Turning a steel M20 × 2.5 screw by hand raises and lowers a saw head, and this nut, fixed in the head's aluminium case, turns that rotation into feed. It enters from below a 28 mm bore that opens into a larger cross bore 25.5 mm above the case's lower face; that face has two M6 holes on a 40 mm circle. Below the face, springs on either side come within 26.7 mm of the screw's axis and a wall of the case within 29 mm; the feed force is about 2 kN either way, with grease, some grit and 200 nuts a year.

A steel screw under load wants a softer, slippery partner that can be replaced, so the nut is turned from phosphor bronze.

It has a 52 mm flange, 8 mm thick, under the case and a spigot of 27.96 mm that centres it in the bore. The spigot is 25 mm long and stops 0.5 mm short of the cross bore. The flange's 26 mm radius just clears the springs.

The thread runs through both parts, 33 mm in all, or about 13 turns. Their flanks offer roughly 1,000 mm², so 2 kN presses them with only 2 MPa and wear stays slow.

Downward feed pulls the flange away from the case, so its two M6 screws carry 1 kN each. Upward, the flange bears on the case directly. The screws pass through 6.6 mm holes, and the spigot alone does the locating.

The model, in OpenSCAD:

```openscad
/* Depth nut. */

$fn = 96;

SLIP = 0.04;
LEAD_IN = 0.5;
CLEAR_6 = 6.6;
eps = 0.01;

NUT_SEAT = 28;
NUT_SCREWS = [[20, 0], [-20, 0]];

flange_d = 52;
neck_d = NUT_SEAT - SLIP;
bore_d = 20;
start = -8;
end = 25;

// Half section, every outside corner chamfered.
module half_section() {
    flange_r = flange_d / 2;
    neck_r = neck_d / 2;
    bore_r = bore_d / 2;
    c = LEAD_IN;
    polygon([
        [flange_r - c, start], [flange_r, start + c],
        [flange_r, -c], [flange_r - c, 0],
        [neck_r, 0],
        [neck_r, end - c], [neck_r - c, end],
        [bore_r + c, end], [bore_r, end - c],
        [bore_r, start + c], [bore_r + c, start]
    ]);
}

// A hole of this diameter and depth, down from z = 0.
module through(d, depth) {
    translate([0, 0, -depth - eps])
        cylinder(d = d, h = depth + 2 * eps);
}

difference() {
    rotate_extrude() half_section();
    for (p = NUT_SCREWS)
        translate(p) through(CLEAR_6, -start);
}
```
